Design the cylinder of an air-cooled 34 cc two-stroke whose piston opens and shuts all ports. Heights are in mm above the crankshaft, other sizes from the bore's axis.

- Piston: 38 nominal, iron rings, 34 from crown to skirt edge; its crown moves between 61 and 91. Pegs hold the rings' ends 39 degrees to each side of the carburettor side's middle, where no port may lie.
- Crankcase: gasket face at 36.5; four M5 screws 24 along the shaft and 20 across, driven from above.
- Carburettor side: face 46 out, two M5 screws 31 apart at height 52, and a pulse passage from the crankcase at 41.5.
- Exhaust side, opposite: face 46 out, two M5 screws 31 apart at height 65.
- Spark plug M14 x 1.25, reach 9.5.
- Cooling air flows along the crankshaft's direction. Room: 33 each way along the shaft, 46 across, up to height 122.
- Peak pressure about 30 bar, or 3.4 kN.
- 40,000 a year.

Head and barrel are one A380 die casting, so there is no head gasket to leak at 30 bar. Iron rings would wear bare aluminium, so the bore is honed to 38.06 and nickel plated 0.03 thick, back to 38.00.

The piston's travel places the ports. At the top its skirt edge stands at 57, so a 15 x 10 inlet centred at 52 is then fully open. The exhaust, 18 x 9, has its top at 69.5 and opens before the two transfer channels, whose roofs rise to 66.5 at the bore. Those aim the charge at the inlet side and upward, away from the open exhaust.

Seven fins, 7 mm apart, lie along the airflow. They taper from 2.8 mm at the middle to about 1.4 at the edges, so the die opens to both sides. Holes of 9 mm through them let the foot screws and their driver pass; each screw carries 3.4 / 4 = 0.85 kN. A cone at the bore's foot leads the rings in. Sharp edges of the ports and transfer channels in the bore would catch the rings and chip the plating, so they are rounded by about 0.5, after honing and before plating. This lifts the exhaust's opening to 70 and the transfers' to 66.9, so the exhaust still leads by 3. Only the channels' walls on the inlet side stay as they are: they meet the bore at about 150 degrees, too blunt to catch a ring.

The model, in CadQuery:

```python
"""Cylinder."""

import math
import cadquery as cq

BORE = 38
PLATING = 0.03  # the bore is honed oversize, and plated to size
BARE_BORE = BORE + 2 * PLATING
DECK = 36
GASKET = 0.5
FOOT_X, FOOT_Y, FOOT_T = 24, 20, 6
FEET = [(x, y) for x in (FOOT_X, -FOOT_X) for y in (FOOT_Y, -FOOT_Y)]
BASE_Z, BORE_TOP, TRANSFER_TOP, FIN_X, FIN_Y, FIN_Z, FIN_PITCH, FINS = DECK + GASKET, 92, 66.5, 32, 44, 62, 7, 7
PORT_Y, INLET_Z, EXHAUST_Z = 46, 52, 65
EDGE_R = 0.5  # rounds the openings' edges in the bore, after honing and before plating
STUDS = [(15.5, 0), (-15.5, 0)]  # the 31 mm bolt spacing of diaphragm carburettors
PULSE = (0, -10.5)  # the passage through which the crankcase works the carburettor's fuel pump
PLUG_TILT = 25
PLUG = cq.Plane(cq.Location((0, 0, 98), (PLUG_TILT, 0, 0)) * cq.Location((0, 0, 12)))  # seat of the M14 x 1.25 spark plug
PITCH = {5: 0.8, 14: 1.25}

XZ = cq.Plane.named("XZ")
INLET = cq.Plane((0, 0, INLET_Z), (1, 0, 0), (0, -1, 0))
EXHAUST = cq.Plane((0, 0, EXHAUST_Z), (-1, 0, 0), (0, 1, 0))
PORTS = ((INLET, (15, 10)), (EXHAUST, (18, 9)))  # inlet, exhaust


def outline(*points):
    """A face through (x, y) or (x, y, corner radius)."""
    corners = [p[:2] for p in points]
    sketch = cq.Sketch().polygon([*corners, corners[0]])
    for x, y, r in (p for p in points if len(p) == 3):
        sketch = sketch.reset().vertices(cq.NearestToPointSelector((x, y, 0))).fillet(r)
    return sketch.reset()


def oblong(w, h, r=0, at=(0, 0)):
    sketch = cq.Sketch().push([at]).rect(w, h).reset()
    return sketch.vertices().fillet(r).reset() if r else sketch


def turned(*profile):
    """The profile (r, z) or (r, z, corner radius), revolved about Z."""
    return cq.Workplane("XZ").placeSketch(outline(*profile)).revolve(360, (0, 0, 0), (0, 1, 0))


def slab(sketch, z0, z1, draft=1):
    """The face at z0, extruded to z1; it narrows by the draft on its way."""
    solid = cq.Workplane("XY").placeSketch(sketch).extrude(abs(z1 - z0), taper=draft)
    if z1 < z0:
        solid = solid.mirror("XY")
    return solid.translate((0, 0, z0))


def posts(places, d, z0, z1, draft=1):
    """Round bosses or holes, d across at z1 and wider by the draft at z0."""
    height = abs(z1 - z0)
    foot = d / 2 + height * math.tan(math.radians(draft))
    post = cq.Solid.makeCone(foot, d / 2, height, cq.Vector(0, 0, z0), cq.Vector(0, 0, 1 if z1 > z0 else -1))
    return cq.Workplane("XY").pushPoints(places).eachpoint(lambda loc: post.moved(loc))


def placed(part, plane):
    """The part, moved from the XY plane to the given one."""
    return cq.Workplane("XY").newObject([s.moved(cq.Location(plane)) for s in part.vals()])


def hole(at, along, d, depth, mouth=None):
    """What a drill takes out."""
    r = d / 2
    drill = turned((0, 0), *(mouth or [(r, 0)]), (r, depth - 0.6 * r), (0, depth))
    return placed(drill, cq.Plane(origin=at, normal=along))


def tap(at, along, m, depth):
    d = round(m - PITCH[m], 1)
    return hole(at, along, d, depth + 3 * PITCH[m], [(m / 2, 0), (m / 2, depth), (d / 2, depth)])


def transfer_channels():
    """Their walls aim the charge at the inlet side, 37 and 24 degrees off the crankshaft's line, and their roofs 15 degrees upward: it loops over the head to the exhaust."""
    half = [(13, -13), (25.2, -7.5, 3), (25.2, 11, 2), (18.6, 6, 0.1), (15.5, 9.9)]  # the draft widens the radius of 0.1 to about EDGE_R where the rings run
    plan = outline(*half, *[(-p[0], *p[1:]) for p in half[::-1]])
    roof = TRANSFER_TOP - (30 - BORE / 2) * math.tan(math.radians(15))
    return slab(plan, BASE_Z - 1, TRANSFER_TOP + 1).intersect(
        turned((0, BASE_Z - 2), (30, BASE_Z - 2), (30, roof), (BORE / 2 + 0.1, TRANSFER_TOP, EDGE_R), (BORE / 2 - 0.25, TRANSFER_TOP + 2), (0, TRANSFER_TOP + 2))
    )


def cylinder_core():
    """The bore as it is cast, with a lead-in for the rings, the combustion chamber, the transfer channels, and the notch that leads to the pulse passage."""
    r = BORE / 2
    return (
        turned((0, BASE_Z - 1), (r + 1.4, BASE_Z - 1), (r - 0.35, BASE_Z + 3), (r - 0.9, BORE_TOP - 0.3), (14, BORE_TOP - 0.3), (12, 99.5, 6), (0, 101))
        .union(transfer_channels())
        .union(slab(oblong(5, 8, 1.5, (0, 2 - r)), BASE_Z - 1, INLET_Z + PULSE[1] + 2.2))
    )


def cylinder_casting():
    r = BORE / 2
    cylinder = turned((0, BASE_Z), (r + 4, BASE_Z), (r + 4, BORE_TOP + 1), (r - 6, 104), (0, 104))
    for way in (1, -1):  # the foot and each fin taper from the parting plane
        foot = oblong(2 * FIN_X, FOOT_T + 0.8, at=(0, BASE_Z + FOOT_T / 2 - 0.23))
        cylinder = cylinder.union(placed(slab(foot, 0, way * 26, 0.6), XZ))
        for k in range(FINS):
            fin = oblong(2 * FIN_X, 2.8, at=(0, FIN_Z + k * FIN_PITCH))
            cylinder = cylinder.union(placed(slab(fin, 0, way * FIN_Y, 0.9), XZ))
        cylinder = cylinder.union(placed(slab(oblong(57.5, 30, 2, (0, FIN_Z - 8)), 0, way * 14, 2), XZ))  # over the transfer channels

    for place, (w, h) in PORTS:
        for boss in (
            slab(oblong(w + 7, h + 9, h / 2 + 2), 10, PORT_Y),
            slab(oblong(32, 8), 10, PORT_Y),
            posts(STUDS, 8.5, 10, PORT_Y),
            slab(oblong(w + 5, 11, at=(0, 5.5)), 10, FIN_Y - 0.5),
        ):
            cylinder = cylinder.union(placed(boss, place))
    cylinder = cylinder.union(placed(slab(oblong(9, 12, 4, (0, PULSE[1] + 1.7)), 10, PORT_Y), INLET))

    plug_boss = posts([(0, -5)], 22, 100, 118, 3).cut(cq.Workplane(PLUG).circle(20).extrude(20))
    cylinder = (
        cylinder.union(plug_boss)
        .cut(cq.Workplane(PLUG).circle(21 / 2).extrude(20))  # the plug's seat
        .cut(cylinder_core())
        .cut(placed(posts([PULSE], 2.4, PORT_Y, BORE / 2), INLET))
    )
    for place, (w, h) in PORTS:
        cylinder = cylinder.cut(placed(slab(oblong(w + 1, h + 1, h / 2 - 1), PORT_Y, 14), place))
    return cylinder


CYLINDER_HOLES = (
    [hole((*p, 110), (0, 0, -1), 9, 110 - BASE_Z - FOOT_T - 3) for p in FEET]
    + [hole((*p, BASE_Z + FOOT_T + 0.1), (0, 0, -1), 5.5, 10) for p in FEET]
    + [tap((x, s * PORT_Y, z), (0, -s, 0), 5, 16) for x, _ in STUDS for s, z in ((-1, INLET_Z), (1, EXHAUST_Z))]
    + [tap(PLUG.origin.toTuple(), (PLUG.zDir * -1).toTuple(), 14, 13.5)]
)

cylinder = (
    cylinder_casting()
    .cut(cq.Workplane("XY", origin=(0, 0, BASE_Z - 1)).rect(70, 70).extrude(1))
    .cut(cq.Workplane("XY", origin=(0, 0, BASE_Z)).circle(BARE_BORE / 2).extrude(BORE_TOP - BASE_Z))
)
for tool in CYLINDER_HOLES:
    cylinder = cylinder.cut(tool)
for s, z in ((-1, INLET_Z), (1, EXHAUST_Z)):  # the ports' edges in the bore
    mouth = cq.selectors.BoxSelector((-10, 16 * s, z - 6), (10, 19.5 * s, z + 6))
    cylinder = cylinder.edges(mouth).fillet(EDGE_R)

result = cylinder
```
